Between the motor and the crank of a leg trainer, one shaft carries a two-step belt pulley on its overhung end. Measure from the middle of the bearing nearest the pulley. Both bearings are 6001 (12 × 28 × 8 mm), with their middles 29 mm apart. The pulley reaches from 4 to 33 mm outside the datum, and its 12 mm bore from 4 to 27 mm. Its belts run at 13 and 27 mm; allow 450 N of pull on the first and 200 N on the second, in the worst case the same way. The torque goes from belt to belt within the pulley, and the drive reverses often. The closed housing is dry. A year's need is 2,000.

Overhang decides the material. Both pulls together bend the shaft at the near bearing with 450 × 13 + 200 × 27 = 11.3 N m. On 12 mm that is 66 MPa, turning over with every revolution. 42CrMo4 carries it with a good margin and grinds well.

The shaft is turned from both ends. A 15 mm collar, 21 mm long, sets the bearings' distance, and each inner ring bears on one of its faces. The two 12 mm seats are ground. No grinding wheel leaves a sharp corner, so both seats meet the collar in a radius of 0.2 mm. It may be 0.3 mm at most: the inner rings' own rounding is 0.3 mm at least, so they still seat on the collar. The pulley's seat is 0.04 mm smaller, so the pulley slides on by hand.

A key 4 mm wide and 16 mm long keeps the pulley from creeping on the shaft as the drive reverses, and an M5 thread in the end holds the pulley on. Where they overlap, only 1 mm of steel remains between keyseat and thread. The bending there is small, so I accept it.

The part in CadQuery (millimetres):

```python
"""Countershaft. Z runs along its axis, with the pulley's end toward -Z; the middle of the bearing nearest the pulley lies at z = -12."""

import math
import cadquery as cq

COUNTER_HOUSING_W = (-18, 24)
HOUSING_LIP = 2
B6001 = (12, 28, 8)
COUNTER_BEARINGS_W = (COUNTER_HOUSING_W[0] + HOUSING_LIP, 13)
COUNTER_KEY = (4, 16, -28, 2.5)
STEP_PULLEY_END = -39
SLIP = 0.04
SEAT_ROOT_R = 0.2  # where the ground seats meet the collar; 0.3 at most, to clear the inner rings' rounding
COLLAR_D = 15
EDGE = 0.5

COUNTER_END = STEP_PULLEY_END + 0.5
COUNTER_TAP = (5, 4.2, 12, 15)

seat_r = B6001[0] / 2
slip_r = (B6001[0] - SLIP) / 2
collar_r = COLLAR_D / 2
slip_end = COUNTER_BEARINGS_W[0] + 0.5
collar_z = (COUNTER_BEARINGS_W[0] + B6001[2], COUNTER_BEARINGS_W[1])
far_end = COUNTER_BEARINGS_W[1] + B6001[2] + 0.5

# The turned shaft, with each standing edge chamfered
shaft = (
    cq.Workplane("XZ")
    .polyline([
        (0, COUNTER_END),
        (slip_r - EDGE, COUNTER_END),
        (slip_r, COUNTER_END + EDGE),
        (slip_r, slip_end),
        (seat_r, slip_end),
        (seat_r, collar_z[0]),
        (collar_r - EDGE, collar_z[0]),
        (collar_r, collar_z[0] + EDGE),
        (collar_r, collar_z[1] - EDGE),
        (collar_r - EDGE, collar_z[1]),
        (seat_r, collar_z[1]),
        (seat_r, far_end - EDGE),
        (seat_r - EDGE, far_end),
        (0, far_end),
    ])
    .close()
    .revolve(360, (0, 0), (0, 1))
)

# The roots of the bearing seats, at both sides of the collar
shaft = (
    shaft.edges("%CIRCLE")
    .filter(lambda e: abs(e.radius() - seat_r) < 0.001 and min(abs(e.Center().z - z) for z in collar_z) < 0.01)
    .fillet(SEAT_ROOT_R)
)

# The key's seat
size, long, middle, deep = COUNTER_KEY
key_seat = (
    cq.Workplane("YZ")
    .workplane(offset=seat_r - deep)
    .center(0, middle)
    .slot2D(long, size, 90)
    .extrude(size)
)

# A tapped blind hole: the thread at its major diameter, then the drilled hole and its point
d, tap, thread, drilled = COUNTER_TAP
point = tap / 2 / math.tan(math.radians(59))
tapped_hole = (
    cq.Workplane("XZ", origin=(0, 0, COUNTER_END))
    .polyline([
        (0, 0),
        (d / 2, 0),
        (d / 2, thread),
        (tap / 2, thread),
        (tap / 2, drilled),
        (0, drilled + point),
    ])
    .close()
    .revolve(360, (0, 0), (0, 1))
)

result = shaft.cut(key_seat).cut(tapped_hole)
```
